- **Job:** the left half of a model aeroplane's pitch control, hinged behind the tailplane and turned by a wire from the right half.
- **Datum:** the hinge line, on the tailplane's top face; x aft, y outboard from the centre plane.
- **Tailplane:** 5.5 mm thick, ending 217 mm out. The hinge is 15 mm tape on both sides, meeting in the gap.
- **Wire:** 1.6 mm, 3.4 mm aft of the hinge and 4 mm below it, out to y = 25, then 14 mm aft. It goes in from below.
- **Rudder:** hinged at x = 7, 8 mm thick, about 50 mm long, swinging 25° each way.
- **Motion:** 20° up and down.
- **Load:** 2.4 N spread over the surface.
- **Limits:** light; the maker's foam fills no wall under 3 mm.
- **Quantity:** 20,000 a year.

Low weight and a free swing decide the shape. It is moulded foam, 50 mm in chord, and tapers from the tailplane's thickness to a 3.2 mm trailing edge, close to the thinnest the foam fills.

The top is flat up to the hinge, so tape lies straight across. The front face slopes back by 24°: 20° of travel, 1.3° for the wedge and 3° to spare. It starts 0.6 mm behind the hinge line, where the two tapes meet.

The root edge is cut back from y = 8 at the hinge to about 37 at the trailing edge, which keeps it clear of the rudder at full swing.

A groove, open below and at the hinge face, takes the wire and its 14 mm leg. It leaves 3.2 mm of foam above. The leg is what turns the surface: 2.4 N at mid-chord is 0.06 N m, too much for glue round a straight wire alone. No horn is needed on this half.

The model, in CadQuery:

```python
"""Left elevator. The model's y points to the right wing, so this half lies at negative y; the brief's outboard y is -y here."""

import math
import cadquery as cq

GLUE_GAP = 0.1
SEAM = 0.3
EDGE_T = 3.2
TAIL_Y = 217
TAIL_T = 5.5
ELEVATOR_CHORD = 50
ELEVATOR_ROOT_Y = 8
ELEVATOR_CUT_Y = 38
ELEVATOR_THROW = 20
YOKE_D = 1.6
YOKE_X = 3.4
YOKE_Z = -4
YOKE_Y = 25
YOKE_L = 14
YOKE_BEND = 3
HINGE_GAP = 0.6


def tan(degrees):
    return math.tan(math.radians(degrees))


ELEVATOR_WEDGE = math.degrees(math.atan((TAIL_T - EDGE_T) / 2 / ELEVATOR_CHORD))


def upright(corners, z0, z1):
    return cq.Workplane("XY", origin=(0, 0, z0)).polyline(corners).close().extrude(z1 - z0)


def flap_section(y, chord, t, bevel, thinned=0):
    slope = (t - EDGE_T) / chord
    depth = (t - HINGE_GAP * slope) / (1 + tan(bevel) * slope)
    return cq.Wire.makePolygon(
        [
            cq.Vector(HINGE_GAP, y, -thinned),
            cq.Vector(chord, y, 0),
            cq.Vector(chord, y, -EDGE_T),
            cq.Vector(HINGE_GAP + (depth - thinned) * tan(bevel), y, thinned - depth),
        ],
        close=True,
    )


ELEVATOR_SECTION = (ELEVATOR_CHORD, TAIL_T, ELEVATOR_WEDGE + ELEVATOR_THROW + 3)

sections = [
    flap_section(-y, *ELEVATOR_SECTION, thinned)
    for y, thinned in ((ELEVATOR_ROOT_Y, 0), (TAIL_Y - 7, 0), (TAIL_Y - 2, 0.4), (TAIL_Y, 1))
]

root_cut = upright(
    [(0, 1 - ELEVATOR_ROOT_Y), (ELEVATOR_CHORD + 1, 0), (ELEVATOR_CHORD + 1, -ELEVATOR_CUT_Y)],
    -TAIL_T,
    1,
)

r = YOKE_D / 2 + GLUE_GAP
yoke_z0, yoke_z1 = -TAIL_T - 1, YOKE_Z + YOKE_D / 2
yoke_slot = (
    upright(
        [
            (-1, 0),
            (YOKE_X + r, 0),
            (YOKE_X + r, r - YOKE_Y),
            (YOKE_X + YOKE_L + SEAM, r - YOKE_Y),
            (YOKE_X + YOKE_L + SEAM, -YOKE_Y - r),
            (-1, -YOKE_Y - r),
        ],
        yoke_z0,
        yoke_z1,
    )
    .edges("|Z")
    .edges(cq.selectors.NearestToPointSelector((YOKE_X + r, r - YOKE_Y, (yoke_z0 + yoke_z1) / 2)))
    .fillet(YOKE_BEND - r)
)

elevator = cq.Workplane(obj=cq.Solid.makeLoft(sections, True)).cut(root_cut).cut(yoke_slot)

result = elevator
```
